Four loose feet hold a metal plate off the floor of a water tank while an ultrasonic probe scans it from above. The plate weighs 3.1 kg and measures 480 x 240 x 10 mm, and the feet stand 200 mm left and right and 90 mm before and behind its centre. The floor's echo must arrive at least 25 µs after that of the plate's underside, and the feet may neither float nor scratch plate or floor. That makes 800 a year.

Sound crosses water at about 1.48 mm/µs. A delay of 25 µs there and back needs 18.5 mm of water under the plate; the foot is 25 mm high and gives 34 µs.

Acetal is softer than the plate and the painted floor, so it scratches neither. It is heavier than water and stays where it is put, and it takes up so little water that the four heights remain equal. Nylon would swell.

Each foot carries less than 8 N, so strength does not matter. The 30 mm diameter is there for stability: the foot is wider than it is high and does not tip when a plate is slid into place. It is a length of round bar, faced at both ends, with 1 mm chamfers so that no sharp edge meets the paint. Both ends are the same, so it cannot be set down wrongly.

The model, in FreeCAD:

```python
"""Sample rest."""

import FreeCAD as App
import Part
from FreeCAD import Vector

REST_D = 30
REST_H = 25

rest = Part.makeCylinder(REST_D / 2, REST_H)
rims = [e for e in rest.Edges if isinstance(e.Curve, Part.Circle)]
rest = rest.makeChamfer(1, rims)

result = rest
Part.show(result)
```
